Halfway along each outer wing panel of the drone, a rib has to hold the skins in shape between the main spar and the rear spar. Datum: the main spar's back face, on the chord plane.

- The main spar is 12 mm thick. It has an 8 mm through hole centred 9 mm up; a nose rib uses the same hole from the front.
- The rear spar's front face is 151.7 mm aft on the chord plane. It leans 2° forward, so its upper edge, 10 mm up, is only 151.3 mm aft.
- The skins' inner faces are 25 mm up and 7 down at the main spar, 23 and 5 at 57 mm aft, and 11 and 2 at the rear spar.
- Two stringers, 4 wide and 8 deep, run under the upper skin, 68 and 113 mm aft.
- Air load at 4 g: about 25 N upward, spread along the rib.

The frame is glued up on the spar before the skins go on. 600 a year, for left and right panels.

With 25 N to carry over a bonded depth of 32 mm, the glue at the spar sees only about 0.3 MPa of shear. Even as a bare cantilever, without help from the skins, the rib would bend it with less than 4 MPa. 3 mm plywood is ample, and the laser cuts the wing's curve, notches and window in one pass.

A tenon 7 mm high and 5.5 long enters the spar's hole. Its section, 7 x 3 mm, has a diagonal of 7.6, so it fits the round 8 mm hole without squaring it. It stops short of the spar's middle and leaves the other half to the nose rib.

The rear end stops 0.4 mm before the rear spar, so that the rib never pushes that spar out of line. The spar leans forward, so its upper edge sets the length: the rib ends 150.9 mm aft, and the gap grows to 0.8 mm at the chord plane. A rib that ended 151.3 mm aft would have its 0.4 mm only at the bottom, and at the upper edge the two would touch. Two notches, just over 4 mm wide and 8 deep, seat the stringers flush under the skin. Between spar and first stringer a 48 x 14 mm window saves weight and leaves about 6 mm of wood below it.

The panel tapers, so the outline fits the smaller of the rib's two faces. The same rib serves the other wing.

The part in FreeCAD (millimetres):

```python
"""Middle rib.

x runs forward and y up from the wing's nose at the panel's root, and z through the rib's thickness from its middle.
The brief's datum, the main spar's back face on the chord plane, is at x = -127, y = 0.
"""

import math

import FreeCAD as App
import Part
from FreeCAD import Vector

BOND = 0.1
PARTING = 0.08
RIGHT, LEFT = -1, 1
SIDES = (LEFT, RIGHT)
THIN_PLY = 3
WING_CHORD = 350
INCIDENCE = 2
WING_WALL = 1
PANEL_LEAD, PANEL_TRAIL = 5, 1.4
PANEL_ABOVE = 0.091
SPAR_X, SPAR_T = -121, 12
STRINGER_W = 4
STRINGER_H = 8
TENON_H = 7
TENON_LENGTH = 5.5
PANEL_SHARES = (0.5, 0.66)
PANEL_RIBS = (209, 400, 620, 834, 1030)
CONTROL_CHORD = 48
CONTROL_GAP = 1.8
REAR_SPAR_T = 6
REAR_SPAR_X = CONTROL_GAP + 0.3 + REAR_SPAR_T / 2


def tan(degrees):
    return math.tan(math.radians(degrees))


def spread(first, last, count):
    return [first + (last - first) * k / count for k in range(count + 1)]


def curve(points):
    spline = Part.BSplineCurve()
    spline.interpolate(Points=points, Parameters=[float(i) for i in range(len(points))])
    return spline.toShape()


def plan(y):
    """Nose and tail at y."""
    return -WING_WALL - y * tan(PANEL_LEAD), -WING_CHORD + y * tan(PANEL_TRAIL)


def foil_height(s, y, side):
    """Distance of the skin's inside from the chord plane, a share s of the chord behind the nose. The wing's underside is flat."""
    nose, tail = plan(y)
    if side < 0:
        return tan(INCIDENCE) * (nose - tail) * (1 - s) + PARTING
    naca = 2.969 * math.sqrt(s) - 1.26 * s - 3.516 * s ** 2 + 2.843 * s ** 3 - 1.036 * s ** 4
    return PANEL_ABOVE * (nose - tail) * naca + PARTING


def inside(x, y, side):
    nose, tail = plan(y)
    return foil_height((nose - x) / (nose - tail), y, side)


def rib_outline(y, thickness, front, rear):
    """A rib's face from front to rear, less the glue line."""
    def edge(x, side):
        height = min(inside(x, y + way * thickness / 2, side) for way in SIDES)
        return Vector(x, side * (height - BOND), 0)
    upper = [edge(front + (rear - front) * t * t, 1) for t in spread(0, 1, 16)]
    lines = Part.makePolygon([upper[-1], edge(rear, -1), edge(front, -1), upper[0]])
    return Part.Face(Part.Wire([curve(upper)] + lines.Edges))


def ruling(share, y):
    """A place under the upper skin, with the directions outward and along the straight line at that share of the chord."""
    def at(share, y):
        nose, tail = plan(y)
        return Vector(nose - share * (nose - tail), y, foil_height(share, y, 1))
    outboard = (at(share, y + 1) - at(share, y)).normalize()
    outward = (at(share - 0.001, y) - at(share + 0.001, y)).cross(outboard).normalize()
    return at(share, y) - outward * BOND, outward, outboard


def block(width, height, thickness):
    """A box centred on the origin."""
    return Part.makeBox(width, height, thickness, Vector(-width / 2, -height / 2, -thickness / 2))


def window(x, y, width, height, thickness, radius):
    box = block(width, height, thickness)
    corners = [e for e in box.Edges if abs(e.Length - thickness) < 1e-6]
    return box.makeFillet(radius, corners).translated(Vector(x, y, 0))


def stringer_notch(y, thickness, share):
    origin, outward, outboard = ruling(share, y)
    skew = thickness * abs(outboard.x), thickness * abs(outboard.z)
    box = block(STRINGER_W + BOND + skew[0], 2 * STRINGER_H + BOND + skew[1], thickness)
    angle = math.degrees(math.atan2(-outward.x, outward.z))
    return box.rotated(Vector(0, 0, 0), Vector(0, 0, 1), angle).translated(Vector(origin.x, origin.z, 0))


def tenon_z(y):
    return round((inside(SPAR_X, y, 1) - inside(SPAR_X, y, -1)) / 2)


def tenon(y, thickness, way):
    """On a rib's end, into the front (way 1) or the back (way -1) of the main spar."""
    return block(2 * TENON_LENGTH, TENON_H, thickness).translated(Vector(SPAR_X + way * SPAR_T / 2, tenon_z(y), 0))


k = 2

y = PANEL_RIBS[k]
thickness = THIN_PLY
tail = plan(y + thickness / 2)[1]
front = SPAR_X - SPAR_T / 2
# The 0.8 is a gap of 0.4 at the rear spar's upper edge, and 0.4 for that spar's forward lean
rear = tail + CONTROL_CHORD + REAR_SPAR_X + REAR_SPAR_T / 2 + 0.8

face = rib_outline(y, thickness, front, rear)
rib = face.extrude(Vector(0, 0, thickness / 2)).fuse(face.extrude(Vector(0, 0, -thickness / 2)))
rib = rib.fuse(tenon(y, thickness, -1))
for share in PANEL_SHARES:
    rib = rib.cut(stringer_notch(y, thickness, share))
rib = rib.cut(window(front - 29 - 2 * k, 9.5 - k, 40 + 4 * k, 19 - 2.5 * k, thickness, 4))

result = rib.removeSplitter()
Part.show(result)
```
